Design the load-bearing part of a boxing robot's left thigh. It holds two drives of 88 mm diameter and 62 mm length.

Datum: centre of the upper drive's output; x forward, y outward, z up.
- Upper drive: output at z 0, looking up; shoulder at z -6.
- Knee drive: axis along y at x -58, z -233; output at y -32, looking inward; shoulder at y -26.
- Both mount with a 70 pilot, six M4 and three 4 mm dowels on an 80 circle. The screws lie at 30 degrees and every 60 on, the dowels at 55 to either side and at 180. Angles count from outward (+y) on the upper drive, and at the knee from a line 72 degrees above forward.
- The hip turns above z 0. The shin turns inward of y -32 and, below, outside radius 55.5 round the knee.
- A cover closes the outer side from y 0. Its fixing posts end at y 12, at (x, z) = (-50, -86), (29, -86), (-48, -153), (6, -153), and take 3.5 mm tapping screws. Its rear rim bears a gate scar at z -112.
- A cable clip needs an M3 thread at x -24, z -153, in a seat at y 0.5 that faces outward.

Peaks: knee 120 N m, upper drive 88 N m, and 139 N m of sideways bending from the hip. 400 a year.

The knee drive lies across the thigh, so a closed tube would need an 89 mm hole in its side. I make an inner half shell instead, open outward, and both drives go in sideways. It is investment cast in A356, aged to T6, and machined where the drives sit.

An open shell is weak in twist. The wall is therefore 4 mm, and five ribs of 3.5 mm brace it between the drives, two straight across and three at a slant. A full cup round the knee drive and a half cup round the upper one stiffen the shell at its ends. I estimate 116 MPa at the peaks, where the metal yields at 185.

Each drive sits on a 5 mm plate with countersunk screws. At the knee the dowels carry 120 / (3 x 0.04) = 1 kN each, 50 MPa on 4 x 5 mm. The knee boss has radius 54 and ends at y -31, which clears the shin.

The cover's screws go in from the inner side, through wells with 2.5 mm floors, so none shows outside.

The model, in build123d:

```python
"""Left thigh."""

import math
from bisect import bisect
from collections import namedtuple
from dataclasses import dataclass
from functools import cache
from itertools import accumulate
from build123d import *

KNEE_BACK, KNEE_DOWN = 58, 233  # from the hip yaw output
KNEE_FACE, KNEE_R, KNEE_OUT = 32, 54, 45  # output face, radius of the round boss, and outer face of the cover over it


@dataclass(frozen=True)
class Drive:
    """A drive module. Its output face is z = 0, and depths count backward from there."""
    name: str
    od: float
    plate: float  # thickness of the links' plates on its output and its mount
    boss: float  # pilot of the mount
    mount: tuple  # thread, circle, count, screw length
    dowel: tuple  # diameter and length of the pins that lead the ring gear's reaction into the link
    dowel_angles: tuple  # on the mount's circle; uneven, so that a module goes in one way only
    flange: float
    pilot: float
    output: tuple  # thread, circle, count, screw length
    pin: tuple  # diameter and circle of the five that carry the torque
    roller: tuple  # sealed crossed roller bearing: bore, outside, width, rollers' circle, roller
    lip: float  # depth of the shoulders in front of it
    press: float  # interference of its outer ring, which lasts to 70 C
    ring: tuple  # gear set: outside, pitch circle of the ring, length, flange
    shim: tuple  # DIN 988 ring, through which the ring gear clamps the roller bearing
    stator: tuple  # outside, bore, stack, end winding, bare rim
    rotor_bore: float
    ball: tuple  # rotor bearing: bore, outside, width
    sleeve: float
    wall: float
    nose_screw: float
    rear: tuple  # thread, circle, screw length
    socket: tuple  # x of the two supply sockets' mouths, and their y to each side
    port: tuple  # likewise of the two data sockets
    tie: float  # x of the cable tie on the board
    bridge: tuple  # the transistors' patch: from and to in x, and y to each side

    seat = property(lambda d: RUN + d.plate)
    web = property(lambda d: d.plate + WEB)
    roller_end = property(lambda d: d.lip + d.roller[2])
    ring_start = property(lambda d: d.roller_end + SHIM)
    nose_end = property(lambda d: d.ring_start + 1)
    housing_start = property(lambda d: d.nose_end + d.ring[3])
    gear_end = property(lambda d: d.ring_start + d.ring[2])
    stack_start = property(lambda d: d.gear_end + d.wall + COIL_GAP + d.stator[3])
    stack_end = property(lambda d: d.stack_start + d.stator[2])
    housing_end = property(lambda d: d.stack_end + d.stator[3] + COIL_GAP + d.wall)
    board = property(lambda d: d.housing_end + RIM)
    board_top = property(lambda d: d.board + PCB)
    stub = property(lambda d: d.ball[0] - 1)  # the rotor shaft's end in the sun
    flats = property(lambda d: d.stub - 1)  # across the two that drive it
    lead_circle = property(lambda d: (d.stator[0] + d.stator[1]) / 2)


RUN = 1  # gap between two links
WEB = 3  # a flat plate that carries a whole limb is this much thicker than a ribbed one
SHIM, COIL_GAP, RIM, PCB = 1, 0.5, 3, 1.6
FIT = 0.03  # clearance of a pilot or a bonded ring
LARGE = Drive("Large", od=88, plate=5, boss=70, mount=(4, 80, 6, 25), dowel=(4, 16), dowel_angles=(-55, 55, 180), flange=48, pilot=15, output=(5, 29, 6, 16), pin=(4, 33),
              roller=(40, 65, 10, 52, 3.8), lip=2.5, press=0.04, ring=(72, 63, 13, 2), shim=(56, 72), stator=(75, 54, 20, 3, 2), rotor_bore=44, ball=(15, 24, 5),
              sleeve=10, wall=2, nose_screw=12, rear=(3, 81.5, 10), socket=(4, 21), port=(15.5, 11), tie=21,
              bridge=(-28, -21, 18))
Skin = namedtuple("Skin", "at rows start end", defaults=(None, None))
LIMB = Plane((0, 0, 0), (0, 0, -1), (0, -1, 0))  # down, forward, inward
THIGH = Skin(LIMB, ((RUN, -60, 57, 51, 52, 2.4), (26, -64, 59, 53, 56, 2.3), (61, -66, 52, 53, 55, 2.3), (91, -64, 41, 50, 52, 2.4), (131, -62, 28, 39, 47, 2.6),
                    (161, -63, 18, 30, 43, 2.8), (196, -72, 8, 28, 40, 3), (261, -82, -12, 26, 34, 3)), end=(34, 2))
THIGH_WALL = 4
DRAFT, PIN_DRAFT = 1.5, 0.6
STOCK = 0.6  # on cast faces that are machined
FAR = 300
THREADS = {2.5: (0.45, 2.9, 4.5, 2), 3: (0.5, 3.4, 5.5, 2.5), 4: (0.7, 4.5, 7, 3), 5: (0.8, 5.5, 8.5, 4), 6: (1, 6.6, 10, 5)}
SUNK_HEAD = 2.24  # ISO 10642, in diameters
X, Y, Z = Vector(1, 0, 0), Vector(0, 1, 0), Vector(0, 0, 1)
THIGH_SCREWS = ((86, -50), (86, 29), (153, -48), (153, 6))  # along and across the skin; they go in from the inner side
GATE_NOTCH = (12, 0.7)  # a rim stands back from the scar of its cover's gate, so long and so deep
YAW_CUP = 14
WELL_FLOOR = 2.5  # under the heads of a limb's cover screws
THIGH_RIBS = (((-70, -86), (50, -86)), ((-50, -86), (6, -153)), ((29, -86), (-24, -153)), ((-70, -153), (30, -153)), ((-48, -153), (4, -207)))  # they brace its open shell against twist
RIB, KNEE_CUP = 3.5, 12  # the cup round the knee drive rises this far into the cover
CLIP = (7.5, 4)
CLIP_SEATS = {"thigh": Plane((-24, 0.5, -153), X, Y).location, "shin": Plane((-7.5, -31, -70), X, Y).location, "calf": Plane((32, 9, -113), X, Y).location}
BATTERY = (-52, 68, -83, 99, 171, 251)  # 182 x 120 x 80
BAY_PLAY = 0.5
BAY_WALL = 6
BAY_BACK = BATTERY[0] - BAY_PLAY - BAY_WALL
STRIPS = (168, 210, 254)  # heights of the rows of threads in the walls of the torso's battery bay
CLIP_SEATS["torso"] = Plane((BAY_BACK, -CLIP[0], STRIPS[0]), Y, -X).location


def facing(point, normal, x_dir=None):
    """A place whose z points along the normal."""
    normal = Vector(normal)
    return Plane(point, x_dir or (Y if abs(normal.X) > 0.9 else X), normal).location


def polar(r, angle):
    return r * math.cos(math.radians(angle)), r * math.sin(math.radians(angle))


def circle_of(diameter, count, z=0, start=None):
    """Places on a bolt circle, symmetric about x."""
    return [Pos(*polar(diameter / 2, (180 / count if start is None else start) + k * 360 / count), z) for k in range(count)]


FLIP = Rot(180, 0, 0)


def rod(at, d, z0, z1, draft=0):
    """A round bar along the z of a place; with draft it widens from z0."""
    start = Plane(at * Pos(0, 0, z0))
    if draft:
        return Solid.make_cone(d / 2, d / 2 + (z1 - z0) * math.tan(math.radians(draft)), z1 - z0, start)
    return Solid.make_cylinder(d / 2, z1 - z0, start)


def block(x0, x1, y0, y1, z0, z1):
    return Solid.make_box(abs(x1 - x0), abs(y1 - y0), abs(z1 - z0), Plane((min(x0, x1), min(y0, y1), min(z0, z1))))


def rib(a, b, y0, y1, rise=0, thick=RIB):
    """A wall between two points of x and z; at the first its top may rise beyond y1."""
    across = Vector(b[1] - a[1], 0, a[0] - b[0]).normalized() * thick
    outline = Wire.make_polygon([Vector(x, y, z) - across / 2 for (x, z), y in ((a, y0), (b, y0), (b, y1), (a, y1 + rise))])
    return Solid.extrude(Face(outline), across)


def slab(at, outline, z0, z1, draft=0):
    """A flat outline drawn along the z of a place; with draft it narrows from z0."""
    with BuildPart() as piece:
        with BuildSketch(Plane(at * Pos(0, 0, z0))):
            add(outline)
        extrude(amount=z1 - z0, taper=draft)
    return piece.part


def oblong(length, width, radius):
    with BuildSketch() as outline:
        RectangleRounded(length, width, radius)
    return outline.sketch


def arch(row, side, rake):
    """Half a section of a skin; rake gives the skin's ends their draft."""
    x, y0, y1, high, n0, n1, floor, slope = row
    y, half, high = (y0 + y1) / 2, (y1 - y0) / 2, high - floor
    lean, fine = min(slope * high, 0.6 * half), []
    for k in range(401):
        c, power = math.cos(k * math.pi / 400), 2 / (n1 if k < 200 else n0)
        rise = math.sin(k * math.pi / 400) ** power if 0 < k < 400 else 0
        fine.append((x + rake * (floor + high * rise), y + (half - lean * rise) * math.copysign(abs(c) ** power, c), side * (floor + high * rise)))
    run = [0, *accumulate(map(math.dist, fine, fine[1:]))]
    spots = [(bisect(run, s := run[-1] * k / 12) - 1, s) for k in range(1, 12)]
    between = [[a + (b - a) * (s - run[i]) / (run[i + 1] - run[i]) for a, b in zip(fine[i], fine[i + 1])] for i, s in spots]
    ways = [Vector(way * rake * high, -lean, way * side * high).normalized() * (run[-1] / 12) for way in (1, -1)]
    return Edge.make_spline([Vector(*p) for p in (fine[0], *between, fine[-1])], ways, parameters=list(range(13)), scale=False)


def rounded(row, depth, fullness):
    """Rows that close an end over that depth."""
    x, y0, y1, high, *n = row
    y, out = (y0 + y1) / 2, []
    for f in (0.12, 0.2, 0.3, 0.4, 0.5, 0.6, 0.7, 0.8, 0.87, 0.93, 0.97, 0.99, 1):
        rise = min((1 - (1 - f * f) ** (fullness / 2)) ** (1 / fullness), 1 - 1.3 * (1 - f) ** 4)
        out.append((x + depth * (1 - math.sqrt(1 - f * f)), y + (y0 - y) * f, y + (y1 - y) * f, high * rise, *n))
    return out


def even(rows):
    """Rows at even steps, on curves through the given ones that never overshoot them."""
    steps = [math.hypot(b[0] - a[0], max(abs(v - u) for u, v in zip(a[1:4], b[1:4]))) for a, b in zip(rows, rows[1:])]
    rates = [[(v - u) / h for u, v in zip(a, b)] for a, b, h in zip(rows, rows[1:], steps)]
    slopes = [rates[0], *([2 * p * q / (p + q) if p * q > 0 else 0 for p, q in zip(a, b)] for a, b in zip(rates, rates[1:])), rates[-1]]
    out, count = [], min(max(round(sum(steps) / 12), 14), 32)
    for i in range(count):
        s, k = i * sum(steps) / (count - 1), 0
        while k < len(steps) - 1 and s > steps[k]:
            s, k = s - steps[k], k + 1
        t, h = s / steps[k], steps[k]
        out.append([(1 + 2 * t) * (1 - t) ** 2 * a + t * (1 - t) ** 2 * h * p + t * t * (3 - 2 * t) * b + t * t * (t - 1) * h * q
                    for a, b, p, q in zip(rows[k], rows[k + 1], slopes[k], slopes[k + 1])])
    return out


def rate(rows, k, i):
    before, after = rows[max(k - 1, 0)], rows[min(k + 1, len(rows) - 1)]
    return (after[i] - before[i]) / (after[0] - before[0])


def stations(skin, side, wall):
    """The rows of one side, a wall further in, with their ends closed."""
    rows = [(*r[:3], r[3 if side > 0 else 4], *(r[5] if isinstance(r[5], tuple) else (r[5], r[5]))) for r in skin.rows]
    rows = [(r[0], *(r[i] + wall * math.hypot(1, rate(rows, k, i)) * (1 if i == 1 else -1) for i in (1, 2, 3)), *r[4:]) for k, r in enumerate(rows)]
    for way, how in ((1, skin.start), (-1, skin.end)):
        first, *rest = rows[::way]
        first = (first[0] + way * (wall if how else -0.5 * bool(wall)), *first[1:])
        rows = ((rounded(first, way * (how[0] - wall), how[1]) if how else [first]) + rest)[::way]
    return rows


@cache
def half(skin, side, wall=0):
    """The solid under a skin on one side of its parting; with a wall, the room inside, which runs past parting and open ends."""
    rows = even(stations(skin, side, wall))
    slopes = [math.tan(math.radians(DRAFT)) * min(math.hypot(1, max(abs(rate(rows, k, 1)), abs(rate(rows, k, 2)))), 4) for k in range(len(rows))]
    rakes = [math.tan(math.radians(PIN_DRAFT)) * (1 - 2 * k / (len(rows) - 1)) for k in range(len(rows))]
    curves = [arch((*r, -bool(wall), slope), side, rake) for r, slope, rake in zip(rows, slopes, rakes)]
    return Solid.make_loft([skin.at * Wire([curve, Edge.make_line(curve.end_point(), curve.start_point())]) for curve in curves])


def parting(skin, side):
    return skin.at.location * (Pos() if side > 0 else FLIP)


Cut = namedtuple("Cut", "kind at d depth more", defaults=(None,))
Form = namedtuple("Form", "outside room at cuts", defaults=((),))


def tap_drill(d):
    return round(d - THREADS[d][0], 2)


def cut_profile(cut):
    """Half the section of a round cut, as (r, z)."""
    r, deep = cut.d / 2, -cut.depth
    if cut.kind == "tap":
        core, end = tap_drill(cut.d) / 2, deep - 2 * THREADS[cut.d][0]
        return [(0, 0.2), (r, 0.2), (r, deep), (core, deep), (core, end), (0, end - 0.6 * core)]
    if cut.kind == "sink":
        head, hole = SUNK_HEAD * r, THREADS[cut.d][1] / 2
        return [(0, 0.2), (head + 0.2, 0.2), (hole, hole - head), (hole, deep - 0.2), (0, deep - 0.2)]
    if cut.kind in ("bore", "ream", "seat"):
        deep -= 0.2 * (cut.kind != "seat")
        return [(0, 0.2), (r + 0.5, 0.2), (r, -0.3), (r, deep), (0, deep)]
    top, bottom = {"face": (cut.depth + 0.4, 0), "back": (deep, deep - STOCK - 2), **dict.fromkeys(("pocket", "groove", "plunge"), (0.2, deep))}.get(cut.kind, (0.2, deep - 0.2))
    inner = cut.more / 2 if cut.kind == "groove" else 0
    return [(inner, top), (r, top), (r, bottom), (inner, bottom)]


def machined(blank, cuts):
    with BuildPart() as piece:
        add(blank)
        tools = []
        for cut in cuts:
            if cut.kind in ("window", "gap"):
                tools.append(slab(cut.at, oblong(cut.d, *cut.more), -cut.depth - 0.2 * (cut.kind == "window"), 0.2))
            else:
                section = Wire.make_polygon([(r, 0, z) for r, z in cut_profile(cut)])
                tools.append(cut.at * Solid.revolve(Face(section), 360, Axis.Z))
        if tools:
            add(tools, mode=Mode.SUBTRACT)
    return piece.part


@cache
def cast(form, *sizes):
    outside, room, _, cuts = form(*sizes)
    with BuildPart() as blank:
        add(outside)
        if room:
            add(room, mode=Mode.SUBTRACT)
    return machined(blank.part, cuts)


def mount_holes(d):
    return circle_of(d.mount[1], d.mount[2], -RUN)


def dowel_holes(d, z):
    return [Pos(*polar(d.mount[1] / 2, angle), z) for angle in d.dowel_angles]


def mount_ring(d, at, rim=2.5):
    """The disc of a link that a drive's housing is screwed to, as cast."""
    return rod(at, d.od + 2 * rim, -d.seat - STOCK, -RUN)


def cup_bore(d, at, depth):
    """The room round a drive's housing, as cast."""
    return rod(at, d.od + 2 * STOCK, -depth, -d.seat - STOCK)


def dowel_cuts(d, at, stock=STOCK):
    """A link slips over its drive's dowels."""
    return [Cut("ream", at * hole, d.dowel[0] + FIT, d.plate + stock) for hole in dowel_holes(d, -RUN)]


def mount_cuts(d, at):
    top = at * Pos(0, 0, -RUN)
    return [Cut("bore", top, d.boss, d.plate + STOCK), Cut("back", top, d.od + 0.6, d.plate),
            *(Cut("sink", at * hole, d.mount[0], d.plate + STOCK) for hole in mount_holes(d)), *dowel_cuts(d, at)]


def post_d(thread):
    return THREADS[thread][2] + 2.9


def wells(places, thread, floor=2):
    """Wells for the cover's screws: the posts that stand in the shell's room, and the holes in them."""
    posts = [rod(at, post_d(thread), 0, 130, PIN_DRAFT) for at in places]
    holes = [rod(at, THREADS[thread][2] + 0.5, floor, 130, PIN_DRAFT) for at in places] + [rod(at, THREADS[thread][1], -1, floor + 1) for at in places]
    return posts, holes


def clip_boss(link):
    return rod(CLIP_SEATS[link], 7.4, -80, 0), Cut("tap", CLIP_SEATS[link], 3, 7)


def lifted(places, floor=2):
    return [at * Pos(0, 0, floor) for at in places]


def on_parting(skin, side, spots):
    return [skin.at.location * Pos(*spot) * (Pos() if side > 0 else FLIP) for spot in spots]


Limb = namedtuple("Limb", "drive skin ahead down face radius out wall ribs screws tapping rise gate clock cap_screws")
LEG = Limb(LARGE, THIGH, -KNEE_BACK, KNEE_DOWN, KNEE_FACE, KNEE_R, KNEE_OUT, THIGH_WALL, THIGH_RIBS, THIGH_SCREWS, 3.5, 12, 112, 72, 54)
YAW_MOUNT = facing((0, 0, 0), Z, Y)  # the sockets look toward the cover


def limb_mount(m):
    x, z = polar(1, m.clock)
    return facing((m.ahead, -m.face, -m.down), -Y, (x, 0, z))


def barrel(at, radius, high, edge, floor=0):
    with BuildPart() as boss:
        add(rod(Pos(), 2 * radius, floor, high, -DRAFT))
        fillet(boss.edges().group_by(Axis.Z)[-1], edge)
    return at * boss.part


def limb_screws(m):
    """Where the casting's wells meet the cover's posts."""
    return lifted(on_parting(m.skin, 1, m.screws), -m.rise)


@cache
def limb_form(m):
    d, high, (long, deep) = m.drive, m.face - RUN, GATE_NOTCH
    axis, bore = facing((m.ahead, 0, -m.down), -Y, -Z), cup_bore(m.drive, limb_mount(m), FAR)
    posts, holes = wells(limb_screws(m), math.ceil(m.tapping), WELL_FLOOR)
    raised = [post & block(-FAR, FAR, -2, FAR, -FAR, FAR) for post in posts]
    posts += [block(-FAR, FAR, -FAR, 2, -d.seat - YAW_CUP, 5) - cup_bore(d, YAW_MOUNT, FAR), *(rib(*ends, -FAR, -0.5) - bore for ends in m.ribs)]
    cup, taps = rod(axis, 2 * (m.radius - m.wall + 1), -KNEE_CUP, high - d.plate) - bore, []
    if m is LEG:
        post, tap = clip_boss("thigh")
        posts, taps, raised = [*posts, post], [tap], [*raised, cup, rod(CLIP_SEATS["thigh"], 7.4, -2, 0)]
    with BuildPart() as outside:
        add([half(m.skin, 1), barrel(axis, m.radius, high, 3), mount_ring(d, YAW_MOUNT), *raised])
        add(holes, mode=Mode.SUBTRACT)
    with BuildPart() as room:
        add([half(m.skin, 1, m.wall), barrel(axis, m.radius - m.wall, high - 1, 1, -1), block(-FAR, 0, -deep, 1, -m.gate - long / 2, long / 2 - m.gate)])
        add([rod(axis, 2 * m.radius - 2, high - d.plate - STOCK, high + 5), *posts, cup], mode=Mode.SUBTRACT)
    return Form(outside.part, room.part, parting(m.skin, 1), [*mount_cuts(d, YAW_MOUNT), *taps, *mount_cuts(d, limb_mount(m))])


m = LEG

result = cast(limb_form, m)
```
